This is the toothed jaw that stays still in a pair of locking pliers, 200,000 a year. It sits in a sheet-steel frame with two 2 mm walls, 7.5 mm apart inside. Measured as (x, z) in mm from the moving jaw's pivot, z toward the tips, the walls' edges form a notch through (-1, 66), (10.5, 32.5) and (-17.5, 19), and the frame's inner back passes (11, 56.5) and (27, 32). The tips meet at (-10, 60). The moving jaw's face leans 2° from z when shut and swings back 37°; the commonest work is about 20 mm thick. The work pushes with 6.6 kN in +x at z = 45, and the jaw must bite bolts of 34 HRC. Its width may not exceed 16 mm.

The load pushes the jaw into the frame, so the shape should let the frame's edges carry it. A 14 mm wide block overhangs both walls and is milled to bear on both edges of the notch. Behind it a 7.4 mm web reaches in between the walls, with 0.05 mm a side for a copper braze that holds the jaw in place.

The toothed face leans 20.5°. The moving face, at 2°, comes parallel to it after 18.5° of opening, when the faces are 2 × 60.8 × sin 9.25° = 19.5 mm apart, close to the commonest work. Eight V-notches on a 4 mm pitch form the teeth.

The material is 42CrMo4, drop forged with 5° draft from a middle parting plane, then milled and broached. It is hardened to 50 HRC after brazing, well above the bolts it grips.

The part in CadQuery (millimetres):

```python
"""Fixed jaw."""

from math import cos, copysign, radians, sin, tan
import cadquery as cq

SHEET = 2
HEAD_W = 11.5
JAW_W = 14
WEB_T = HEAD_W - 2 * SHEET - 0.1  # milled, and brazed between the wings
DRAFT = 5
EDGE_R = 0.8
SEAT_CHAMFER = 0.8
TIP, TIP_GAP = cq.Vector(-10, 0, 60), 0.04
TOOTH_PITCH, NOTCH_W, NOTCH_DEPTH, TOOTH_R = 4, 3.2, 1.5, 0.5
FIXED_TEETH = dict(side=1, angle=20.5, first=2.5, count=8)
FIXED_BLOCK = [(-13, 62.5, 2), (0, 62.5, 1.5), (2, 57, 3), (4.5, 55, 3), (12.5, 31.5, 3), (0.5, 26, 2)]  # as forged, with stock on its seat
FIXED_WEB = [(-5.5, 57.5, 2), (10, 55.5, 25), (26, 32, 22), (24, 20.5, 2), (8, 20.5, 3), (2.5, 28, 3)]
CURL_Z = -74
JAW_SEAT = [(-1, 66, 0), (10.5, 32.5, 3), (-17.5, 19, 16)]  # the notch of the wings; the fixed jaw's block is milled to bear on both its edges
FIXED_EDGE = [*JAW_SEAT, (-5, -38.5, 130), (-5, CURL_Z, 0)]


def outline(corners, y=0, inset=0):
    """A closed outline of (x, z, radius) corners, parallel to XZ."""
    points = [cq.Vector(c[0], c[1], 0) for c in corners]
    following = points[1:] + points[:1]
    turn = copysign(1, sum(p.cross(q).z for p, q in zip(points, following)))
    sketch = cq.Workplane("XZ", origin=(0, y, 0))
    for i, (point, after) in enumerate(zip(points, following)):
        into, out = (point - points[i - 1]).normalized(), (after - point).normalized()
        half = into.getAngle(out) / 2
        inward = (out - into).normalized()
        convex = copysign(1, turn * into.cross(out).z)
        point = point + inward * (convex * inset / cos(half))
        radius = corners[i][2] and corners[i][2] - convex * inset
        start = point - into * (radius * tan(half))
        sketch = sketch.lineTo(start.x, start.y) if i else sketch.moveTo(start.x, start.y)
        if radius:
            middle = point + inward * (radius / cos(half) - radius)
            end = point + out * (radius * tan(half))
            sketch = sketch.threePointArc((middle.x, middle.y), (end.x, end.y))
    return sketch.close()


def tapered(corners, y, depth, taper):
    """An outline extruded by depth along -Y, narrowing by the taper angle."""
    far = outline(corners, y - depth, abs(depth) * tan(radians(taper)))
    return cq.Workplane(obj=cq.Solid.makeLoft([outline(corners, y).val(), far.val()]))


def drafted(corners, thickness):
    """One die's half of a forged plate, with draft and a rounded edge."""
    return tapered(corners, 0, thickness / 2, DRAFT).faces("<Y").edges().fillet(EDGE_R)


def tooth_cut(side, angle, first, count):
    """The outline that is cut from a jaw to leave its tip and teeth; side is 1 for the fixed jaw."""
    s, c, x = sin(radians(angle)), cos(radians(angle)), TIP.x + side * TIP_GAP / 2
    notch = (-NOTCH_W / 2, 0), (0, side * NOTCH_DEPTH), (NOTCH_W / 2, 0)
    row = [(first + k * TOOTH_PITCH + along, deep) for k in range(count) for along, deep in notch]
    face = [(x + u * s + v * c, TIP.z - u * c + v * s, TOOTH_R) for u, v in [*row, (row[-1][0] + TOOTH_PITCH, 0)]]
    return [(x - side * 20, TIP.z + 6, 0), (x, TIP.z + 6, 0), (x, TIP.z, 0), *face, (x - side * 20, face[-1][1] - 4, 0)]


def fixed_jaw_forging():
    half = drafted(FIXED_WEB, WEB_T).union(drafted(FIXED_BLOCK, JAW_W))
    return half.union(half.mirror("XZ"))


part = fixed_jaw_forging()
wing = [*FIXED_EDGE, (40, CURL_Z, 0), (40, JAW_SEAT[0][1], 0)]
for side in 1, -1:
    part = part.cut(outline(wing, -side * WEB_T / 2).extrude(side * JAW_W))
    part = part.cut(tapered(wing, -side * (JAW_W / 2 - SEAT_CHAMFER), side, -45))
part = part.cut(outline(tooth_cut(**FIXED_TEETH)).extrude(JAW_W, both=True))

result = part
```
